Between a rover's metal hub and its foam tyre we need a light centre piece, 20 a year, with no tooling. z = 0 is its inner end, toward the body.

- Tyre: 25 mm wide foam with a hexagonal hole 41 mm across flats, to be squeezed to 23 mm.
- Inner disc: 52 mm in diameter, closes the inner end. Three 2.2 mm tapping screws on a 38 mm circle, 5 mm deep.
- Hub: 28 mm in diameter from z = 15.3 to its face at z = 20.5. A fixed 26 mm barrel lies inboard of it.
- Outer disc: 49 mm in diameter, 1 mm thick, inner face at z = 24.5. Three M3 screws on a 20 mm circle clamp it to the hub over metal spacers, 6 mm in diameter and 4 mm long.

A landing puts 740 N on the wheel. Torque peaks at 0.7 N m.

Hexagon outside, deep bore inside and pockets between would mean much milling, so I print it in PA12.

The hexagon is 42 mm across flats and 23 mm long. It stretches the tyre by 1 mm and turns it by shape. A 52 mm flange at the outer end squeezes the foam against the inner disc, and its 1 mm deep recess centres the outer disc.

The bore is 28.3 mm and 20.7 mm deep. It rides on the hub over 5.2 mm, so 740 N presses with 740 / (28 × 5.2) = 5 MPa. The web left beyond it is 3.8 mm, 0.2 mm shorter than the spacers, which pass through 6.3 mm holes. The screws' clamping force should stay in metal, where it can't creep away. A print can come out 0.2 mm too thick, and a 4 mm web would then be clamped before the spacers are; this one comes out level with them at worst. At its nominal size it gives the core about 0.2 mm of end play. At peak torque each spacer pushes on its hole with only 23 N.

Six slots and three 6 mm holes take out mass and leave walls of about 1.6 mm.

The model, in CadQuery:

```python
"""Wheel core."""

import math

import cadquery as cq

TAPPING_PILOT = 1.7
BODY_L = 148
FLANGE_T = 2
LAND_T = 2
RAIL_L = BODY_L - 2 * FLANGE_T
MOTOR_Y = RAIL_L / 2 - LAND_T
TYRE_W = 25
TYRE_Y = 89.5
PINCH = 1
DISC_SCREW_R = 19
OUTER_DISC_D, OUTER_DISC_T, BOLT_R = 49, 1, 10
CORE_FLATS, CORE_FLANGE_D, CORE_FLANGE_T, CORE_POCKET = 42, 52, 1.5, (9, 3.5)
CORE_L, CORE_Y = TYRE_W - 2 * PINCH, TYRE_Y + PINCH
HUB_D = 28
HUB_FACE = 41
HUB_SPIGOT = MOTOR_Y + HUB_FACE - CORE_Y
SPACER_D = 6
PRINT_PLAY = 0.3
WEB_PLAY = 0.2  # the web is this much shorter than the spacers, so that the screws clamp metal

seat = CORE_L + CORE_FLANGE_T

flange = (
    cq.Workplane("XY", origin=(0, 0, CORE_L))
    .circle(CORE_FLANGE_D / 2)
    .extrude(CORE_FLANGE_T + OUTER_DISC_T)
)
disc_seat = (
    cq.Workplane("XY", origin=(0, 0, seat))
    .circle((OUTER_DISC_D + PRINT_PLAY) / 2)
    .extrude(OUTER_DISC_T)
)
hub_bore = cq.Workplane("XY").circle((HUB_D + PRINT_PLAY) / 2).extrude(HUB_SPIGOT + WEB_PLAY)
bolt_holes = (
    cq.Workplane("XY")
    .polarArray(BOLT_R, 0, 360, 3)
    .circle((SPACER_D + PRINT_PLAY) / 2)
    .extrude(seat + OUTER_DISC_T)
)
disc_screw_holes = (
    cq.Workplane("XY")
    .polarArray(DISC_SCREW_R, 0, 360, 3)
    .circle(TAPPING_PILOT / 2)
    .extrude(7)
)
# lightening holes
lightening_holes = (
    cq.Workplane("XY").polarArray(DISC_SCREW_R, 60, 360, 3).circle(3).extrude(CORE_L)
)
pockets = (
    cq.Workplane("XY")
    .polarArray((CORE_FLATS + HUB_D) / 4, 30, 360, 6)
    .slot2D(*CORE_POCKET, angle=90)
    .extrude(CORE_L)
)

core = (
    cq.Workplane("XY")
    .polygon(6, CORE_FLATS / math.cos(math.pi / 6))
    .extrude(CORE_L)
    .union(flange)
    .cut(disc_seat)
    .cut(hub_bore)
    .cut(bolt_holes)
    .cut(disc_screw_holes)
    .cut(lightening_holes)
    .cut(pockets)
    .faces("<Z")
    .edges(cq.selectors.RadiusNthSelector(-1))
    .chamfer(0.5)
)

result = core
```
